- What it is for: a fixed point on a robot's deck to which a bracket inside the outer cover is screwed.
- Datum: the bracket's rear face, which is upright and square to the direction of travel, and the deck's top.
- Cover screw: M5, driven from behind, 28 mm above the deck.
- Deck: 5 mm steel with two M5 threads, 20 and 36 mm behind the datum face, in line with the cover screw.
- Room: the deck's edge is 11.7 mm outboard of the screws.
- The cover screw is loosened at every larger service, with a straight driver from the rear.
- Load: 250 N fore or aft at the cover screw.
- Indoors, in warm moving air. 800 a year, two per robot.

The load tries to fold the upright over, so thickness matters most. The width is held to 22 mm by the deck's edge. In 4 mm S235 the root sees 250 x 24 / 58.7 = 102 MPa, against 235. Pushed to the rear, the foot sees more at its front screw hole, where 16.5 mm of width is left: 250 x 26 / 44 = 148 MPa. A 3 mm sheet would reach about 190 MPa at the root and 270 MPa at the hole, too much for a joint that people tug at.

The part is a simple L, laser cut and bent once. The upright is 40 mm high, which leaves 12 mm above the cover screw. The foot runs 44 mm to the rear, away from the bracket, and its two screws lie one behind the other because there is no width for a pair. Pulled forward, the angle bears on the deck where its bend ends, 8 mm behind the datum face. The front screw, 12 mm further back, takes most of the pull: 250 x 28 / 12 = 580 N, and somewhat more as the foot pries on the deck. An M5 screw holds several thousand.

Both foot screws have low heads, so a driver passes over them to the cover screw. All holes are 5.5 mm, for a little adjustment. Tumbling breaks the edges, and zinc plating protects them.

The model, in build123d:

```python
"""Deck angle. Takes a flank bracket"""

import math
from build123d import *

WALL = 4  # formed ABS
HEM = 210  # lower edge of nose and rear cover
DRAFT = 4
NOSE_HALF = 279
TUB_TOP = 300
DECK_T = 5
DECK_TOP = TUB_TOP + DECK_T
HANGER_T = 4
BRACKET_REACH = 26
FLANK_Y, FLANK_HIGH, FLANK_LEG, ANGLE_W = -145, 30, 44, 22  # the nose's flank brackets, and the angles on the deck that take them
UP = (0, 0, 1)
LEFT = (1, 0, 0)
AFT = (0, 1, 0)
SIDES = (1, -1)
CUT = Mode.SUBTRACT


def tan(degrees):
    return math.tan(math.radians(degrees))


def both(half):
    return -half, half


def seat(at, out=UP, across=None):
    """A place whose z points out of a face."""
    return Plane(at, x_dir=across, z_dir=out).location


def rod(d, z0, z1, mode=Mode.ADD):
    """A cylinder on the z axis."""
    with Locations((0, 0, (z0 + z1) / 2)):
        Cylinder(d / 2, abs(z1 - z0), mode=mode)


def holes(seats, d, deep=12):
    """A hole under each seat."""
    with Locations(*seats):
        rod(d, 1, -deep, CUT)


def outline(corners, plane=Plane.XY):
    """A face through corners (u, v) or (u, v, radius)."""
    face = Face(Wire.make_polygon([c[:2] for c in corners]))
    for u, v, radius in (c for c in corners if len(c) == 3):
        face = face.fillet_2d(radius, [min(face.vertices(), key=lambda p: math.hypot(p.X - u, p.Y - v))])
    return plane * (face if face.normal_at().Z > 0 else -face)


def bent(plane, path, t, span, radius=None):
    """Sheet of thickness t, lying left of path and bent at its corners; span is its extent square to the plane."""
    radius, ways = radius or t, [(Vector(b) - Vector(a)).normalized() for a, b in zip(path, path[1:])]
    near, far = [], []
    for point, a, b in zip(path, ways[:1] + ways, ways + ways[-1:]):
        other = Vector(point) + Vector(-(a + b).Y, (a + b).X) * (t / (1 + a.dot(b)))
        radii = [(), ()] if a == b else [(radius + t,), (radius,)][:: 1 if a.cross(b).Z > 0 else -1]
        near.append((*point, *radii[0]))
        far.append((other.X, other.Y, *radii[1]))
    extrude(outline(near + far[::-1], plane.offset(min(span))), abs(span[1] - span[0]))


def each(places, fixings):
    return [place * fixing for place in places for fixing in fixings]


def raised(seats, by):
    return each(seats, [Pos(Z=by)])


COVER_LEAN = WALL + (DECK_TOP - HEM) * tan(DRAFT)
FLANK_BRACKETS = [Pos(side * (NOSE_HALF - COVER_LEAN - FLANK_HIGH * tan(DRAFT)), FLANK_Y, DECK_TOP + FLANK_HIGH) * Rot(Y=90 - side * (90 + DRAFT)) for side in SIDES]
FLANK_FIXING = seat((-BRACKET_REACH, 0, 0), AFT, LEFT)
FLANK_SCREW_SEATS = each(FLANK_BRACKETS, [FLANK_FIXING])
ANGLES = [Pos(screw.position.X, FLANK_Y, DECK_TOP) for screw in FLANK_SCREW_SEATS]
ANGLE_FIXINGS = [Pos(0, y) for y in (20, 36)]

with BuildPart() as angle:
    bent(Plane.YZ, [(0, FLANK_HIGH + 10), (0, 0), (FLANK_LEG, 0)], HANGER_T, both(ANGLE_W / 2))
    holes(raised([*ANGLE_FIXINGS, ANGLES[0].inverse() * FLANK_SCREW_SEATS[0]], HANGER_T), 5.5, 5)

result = angle.part
```
